A robot's sensor head, 80 g and 80 mm wide, is lifted by a single 4 mm thick plastic arm to one side of it, and this part is the bearing between the arm's end and the head's pivot pin, where it must keep the head from leaning sideways. With the arm's outer face as datum, the arm has a 6.1 mm hole in an end 11 mm across, the head's leg begins 10.5 mm inward, and the steel pin, 3.96 mm in diameter, is fixed in the leg with its head 12 mm out from it. The head's middle lies 16 mm beyond the leg's face, the servo can press it up or down with 6.5 N, the arm turns through 90 degrees, and one bearing is needed a year.

Sideways lean depends on how long the pin is held. The 4 mm arm alone would allow 0.04 / 4, or 0.6 degrees, with a good running fit, so the bearing fills nearly all of the space between the leg and the pin's head.

It is turned from brass C360, which machines to a clean bore and runs dry on steel. The body is 6 mm in diameter, to enter the arm's hole, and 10.4 mm long, which stops 0.1 mm short of the leg. A 9 mm flange, 1.5 mm thick, seats on the arm's outer face and sets the depth. The bush is fixed in the arm with epoxy, its flange held flat on that face while it sets and the bore kept clean: loose in the 6.1 mm hole, it could itself lean by 0.1 / 4, or 1.4 degrees. The total is 11.9 mm under a 12 mm shoulder.

The 4 mm bore is drilled and reamed in the same chucking as the body. Less its 0.3 mm chamfers it guides the pin over 11.3 mm, and the lean drops to 0.2 degrees.

The part in CadQuery (millimetres):

```python
"""Arm bush. Origin under its flange."""

import cadquery as cq

PIN_D = 4
ARM_BUSH, ARM_BUSH_FLANGE, ARM_BUSH_EDGE = (6, 10.4), (9, 1.5), 0.3  # across, long: a long bush in the arm keeps the head from leaning sideways

bush = (
    cq.Workplane("XY")
    .circle(ARM_BUSH[0] / 2)
    .extrude(-ARM_BUSH[1])
    .faces(">Z")
    .workplane()
    .circle(ARM_BUSH_FLANGE[0] / 2)
    .extrude(ARM_BUSH_FLANGE[1])
    .faces(">Z")
    .workplane()
    .hole(PIN_D)
)
bush = bush.faces("<Z").edges().chamfer(ARM_BUSH_EDGE)
bush = bush.faces(">Z").edges(cq.selectors.RadiusNthSelector(0)).chamfer(ARM_BUSH_EDGE)

result = bush
```
